We need the short upright shaft on which the Geneva driver of a food machine's indexing table turns. Take the lower plate's top face as z = 0.

Plain flanged bushes, 8 mm bore and 5 mm long, sit in both plates: the lower from z −4 to 1, the upper from z 27 to 32. Their flanges face each other. The driver is one steel piece with a 10 mm bore from z 4 to z 25. It carries both its gear teeth and its crank pin, so no torque passes to the shaft, but its height must be right without shims.

In a jam at mid-step the teeth push with 80 N at z 20 and the pin with 135 N at z 9.5. Speed is up to 39 rpm. The place is damp and not serviced. Yearly need: 500.

Since the driver passes torque from teeth to pin within itself, the shaft needs no key, and a press fit is enough. The middle is 10.03 mm in the 10 mm bore. A 13 mm collar above it stops on the driver's top face at z 25, so pressing home sets the height.

Both journals are 7.96 mm for the 8 mm bushes. Their shoulders lie at z 1.1 and 26.9, which leaves 0.1 mm to each flange. The journals end level with the bushes.

With both jam forces in line, the lower bush carries about 110 N on 8 x 5 mm, under 3 MPa, which suits a plain bush at this speed. The shaft is turned from 303 bar, which machines freely and does not rust in the damp. Small chamfers lead both ends into their bushes.

The model, in CadQuery:

```python
"""Driver shaft."""

import cadquery as cq

FOOT_H = 15
BASE_T = 6
PLATE_T = 4
DECK_GAP = 28
PLATE_TOP = FOOT_H + BASE_T
SUB_Z = PLATE_TOP + DECK_GAP  # underside of the upper plate
SUB_TOP = SUB_Z + PLATE_T
FACE = 10
DRIVE_Z = 36


def turn(profile):
    """Revolves a list of (radius, z) about the z axis."""
    return cq.Workplane("XZ").polyline(profile).close().revolve(360, (0, 0, 0), (0, 1, 0))


def stepped(*steps, lead=0.5):
    """Profile of a shaft from (diameter, from, to) steps, with a lead-in at both ends."""
    edge = [p for d, a, b in steps for p in ((d / 2, a), (d / 2, b))]
    (r0, z0), (r1, z1) = edge[0], edge[-1]
    return [(0, z0), (r0 - lead, z0), (r0, z0 + lead), *edge[1:-1], (r1, z1 - lead), (r1 - lead, z1), (0, z1)]


DRIVER_SEAT = (PLATE_TOP + 1.1, SUB_Z - 1.1)


def make_driver_shaft():
    """Pressed into the driver up to its collar, which sets the driver's height. Here z = 0 lies 21 mm below the lower plate's top face."""
    return turn(
        stepped(
            (7.96, PLATE_TOP - 4, DRIVER_SEAT[0]),
            (10.03, DRIVER_SEAT[0], DRIVE_Z + FACE),
            (13, DRIVE_Z + FACE, DRIVER_SEAT[1]),
            (7.96, DRIVER_SEAT[1], SUB_TOP),
            lead=0.4,
        )
    )


result = make_driver_shaft()
```
